- Job: holds the feet of two upright guide rods on which a robot's sprung drive wheel slides, and joins them to the base plate.
- Datum: midway between the rods, on the plate's top. x points to the wheel, y along travel, z up.
- Rods: 12 mm, at y = ±43, ends at z = 4, tapped M6.
- Plate: 11 mm holes under both rods, each taking an M6 screw head; M6 threads at x = -27, y = ±45; a cut-out 54 wide from x = -21 outward.
- A moving clamp, 48 wide in y, reaches from x = -18 outward and sinks to z = -6.5, its screw heads to -12.5.
- The wheel's axle, 16 wide in y, is held in that clamp, ends at x = -20 and sinks to z = 4.5. A 5 mm motor lead leaves its end, away from the wheel, and sinks to z = 7.7.
- The wheel carriage stops at z = 11 on 3 mm rubber rings, 28 mm outside, round the rods.
- Room: x from -36 to 25.
- Load: up to 210 N sideways on each rod's foot.
- Indoors, occasional spills. 400 a year.

The rods must stand parallel or the carriage binds, so both sockets are cut in one milling set-up. I choose 6061-T6 bar, anodised against spills.

The carriage stops at 11 mm on 3 mm rings, which leaves 8 mm for the block. Each socket is 12.1 mm wide and 4 mm deep, with a 0.5 mm lead-in. The 4 mm floor below it is clamped between the rod and its M6 screw. The lead-in and the rod's own 0.5 mm chamfer leave 3 mm of the depth to bear, and 210 N on 12 x 3 mm is only 5.8 MPa.

The moving clamp sinks past the block, so the middle is open toward the wheel: a notch 54 mm wide from x = -21 clears it by 3 mm on three sides. What remains is a C, 124 mm long, with a 14 mm web at its back. Its arms reach x = 16, so the 28 mm rings lie fully on metal. Two 6.6 mm holes at x = -27 take the screws into the plate. Corners have a 5.5 mm radius for the cutter.

The axle's end clears the web by 1 mm, but the motor lead would not clear a plain web: at the bottom of the travel it sinks to z = 7.7, 0.3 mm below the block's top, and would rub on a sharp edge. So a groove for the lead runs across the web's top at y = 0, 16 mm wide and 2 mm deep. Its floor at z = 6 clears the lead by 1.7 mm, and leaves the web 6 mm thick. The two edges that the lead crosses are chamfered by 1 mm, in case it sags.

The model, in CadQuery:

```python
"""Lower block."""

import cadquery as cq

CLEAR = {3: 3.4, 4: 4.5, 5: 5.5, 6: 6.6, 8: 9}
ROD_Y = 43
ROD_D = 12
ROD_SEAT = 4
LOWER_T, LOWER_X, LOWER_L, LOWER_FIX = 8, (-35, 16), 124, (-27, 45)
NOTCH_X, NOTCH_W = -21, 54  # room for the clamp cap
GROOVE_W, GROOVE_DEEP, GROOVE_EDGE = 16, 2, 1  # room for the motor lead, across the web

RODS = [(0, ROD_Y), (0, -ROD_Y)]
LEAD_IN = 0.5
SOCKET_D = ROD_D + 0.1


def lower_outline():
    back, front = LOWER_X
    return cq.Workplane("XY").polyline([
        (back, -LOWER_L / 2),
        (front, -LOWER_L / 2),
        (front, -NOTCH_W / 2),
        (NOTCH_X, -NOTCH_W / 2),
        (NOTCH_X, NOTCH_W / 2),
        (front, NOTCH_W / 2),
        (front, LOWER_L / 2),
        (back, LOWER_L / 2),
    ]).close()


lower = (
    lower_outline()
    .extrude(LOWER_T)
    .edges("|Z")
    .fillet(5.5)
    .faces(">Z")
    .workplane(origin=(0, 0, 0))
    .pushPoints(RODS)
    .cboreHole(CLEAR[6], SOCKET_D, ROD_SEAT)
)
# the socket mouths are the largest circles on the top face
lower = (
    lower.faces(">Z")
    .edges("%CIRCLE")
    .edges(cq.selectors.RadiusNthSelector(-1))
    .chamfer(LEAD_IN)
)
lower = (
    lower.faces(">Z")
    .workplane(origin=(0, 0, 0))
    .pushPoints([(LOWER_FIX[0], side * LOWER_FIX[1]) for side in (1, -1)])
    .hole(CLEAR[6])
)

back, floor, edge = LOWER_X[0], LOWER_T - GROOVE_DEEP, GROOVE_EDGE
# the groove, with a chamfer at each end of its floor
groove = (
    cq.Workplane("XZ")
    .polyline([
        (back - edge, floor - 2 * edge),
        (back + edge, floor),
        (NOTCH_X - edge, floor),
        (NOTCH_X + edge, floor - 2 * edge),
        (NOTCH_X + edge, LOWER_T + 1),
        (back - edge, LOWER_T + 1),
    ])
    .close()
    .extrude(GROOVE_W / 2, both=True)
)

result = lower.cut(groove)
```
